This is the upright housing of a robot vacuum's charging dock. The origin is on the floor under its centre; the robot comes from -x.

- Foot: 50 x 131.6 mm with round ends, top at height 4.8, with two posts up to height 48 at (-11, ±50) for 2.9 mm screws from below.
- A socket block, 16 mm wide and 20 mm high, stands at the -y end.
- Circuit board: top at 37.6, reaching x -17 to 16 and y ±43.5. Two infrared emitters at (12.5, ±3.1), about 40 mm high, shine toward the robot. Each should serve its own side, and their beams overlap only near the centre line.
- Infrared pane to hold: 47.7 x 14.7 mm, centred at height 40. Its flange, 54 x 21 mm and 1.2 mm thick, is glued to the inside of the wall.
- Lamp: a 3.9 mm light pipe at (5.5, 41), seen from above.
- The docked robot's nose is at x -30.9.

100,000 a year.

It is a light cover that is seen every day, so it is one ABS shell with 2 mm walls and no screws in sight. It follows the foot's outline, rises to 74.5 mm and leans in 0.8 degrees to leave the mould. The docked robot stays about 6 mm away.

Two bosses hang from the roof down to the posts at 48 mm and take the screws. A 16.6 mm notch straddles the socket block. The 48 x 15 mm opening for the pane needs the mould's only slide.

The beacons are parted by a wall that hangs from the roof and ends 0.2 mm above the board. At its front edge a mask stands crosswise. With draft it is about 6.1 mm wide at the emitters' height, so its edges stand in line with their centres. It hides the inner half of each from straight ahead, which keeps the overlap narrow.

The part in CadQuery (millimetres):

```python
"""Dock tower."""

import cadquery as cq

DRAFT = 0.6
WALL = 2.0
PILOT = 2.3
BOSS = 6.4
BOARD = 1.6  # circuit boards
DOCK_L = 131.6
DOCK_D = 50.0
DOCK_H = 74.5
DOCK_DRAFT = 0.8
DOCK_BASE, DOCK_HALF = 4.8, 66.8
LAMP_AT, LAMP_D = (5.5, 41.0), 4.0
JACK_X = 0.0
JACK_PAD_W = 16.0
JACK_PAD_H = 20.0
DOCK_POSTS, DOCK_POST_TOP = [(-11, 50), (-11, -50)], 48.0
DOCK_BOARD_Z = 36.0
BEACON_W, BEACON_H, BEACON_Z = 48.0, 15.0, 40.0
BEACON_LED, BEACON_MASK_X = (12.5, 3.1), -18.3  # the two coded beams overlap only within 4 degrees of the centre line


def level(z):
    return cq.Workplane("XY", origin=(0, 0, z))


def pill(z0, z1, grow=0):
    return level(z0).slot2D(DOCK_L + 2 * grow, DOCK_D + 2 * grow, 90).extrude(z1 - z0, taper=DOCK_DRAFT)


roof = DOCK_H - WALL
tower = (
    pill(DOCK_BASE, DOCK_H)
    .faces(">Z")
    .edges()
    .fillet(0.6)
    .cut(pill(DOCK_BASE, roof, -WALL))
)

jack_notch = (
    level(DOCK_BASE)
    .center(JACK_X, -DOCK_HALF + 3)
    .rect(JACK_PAD_W + 0.6, 12)
    .extrude(JACK_PAD_H + 0.2 - DOCK_BASE, taper=DRAFT)
)
tower = tower.cut(jack_notch)

# Lamp seat, a straight bore with a lead-in
lamp_boss = level(roof).pushPoints([LAMP_AT]).circle(LAMP_D / 2 + 1.4).extrude(-2, taper=DRAFT)
lamp_bore = level(roof - 2).pushPoints([LAMP_AT]).circle(LAMP_D / 2).extrude(WALL + 2)
lamp_lead = level(roof - 2).pushPoints([LAMP_AT]).circle(LAMP_D / 2 + 0.3).extrude(0.36, taper=45)
tower = tower.union(lamp_boss).cut(lamp_bore).cut(lamp_lead)

# Screw bosses and the beacon's window
post_h = roof - DOCK_POST_TOP
posts = level(roof).pushPoints(DOCK_POSTS).circle((BOSS + 0.4) / 2).extrude(-post_h, taper=DRAFT)
pilots = level(DOCK_POST_TOP).pushPoints(DOCK_POSTS).circle((PILOT + 0.2) / 2).extrude(post_h, taper=DRAFT)
beacon_opening = (
    cq.Workplane("YZ", origin=(-(DOCK_D / 2 - 4), 0, BEACON_Z))
    .rect(BEACON_W, BEACON_H)
    .extrude(-DOCK_D / 2)
    .edges("|X")
    .fillet(3)
)
tower = tower.union(posts).cut(pilots).cut(beacon_opening)

# Wall between the two beacons, with a mask at its front edge
x, y = BEACON_LED
wall_h = roof - (DOCK_BOARD_Z + BOARD + 0.2)
wall_x0, wall_x1 = BEACON_MASK_X + 0.5, x + 2
wall = (
    level(roof)
    .center((wall_x0 + wall_x1) / 2, 0)
    .rect(wall_x1 - wall_x0, 1.7)
    .extrude(-wall_h, taper=DRAFT)
)
mask = (
    level(roof)
    .center(BEACON_MASK_X + 0.85, 0)
    .rect(1.7, 2 * (y + 0.3))
    .extrude(-wall_h, taper=DRAFT)
)
tower = tower.union(wall.union(mask))

result = tower
```
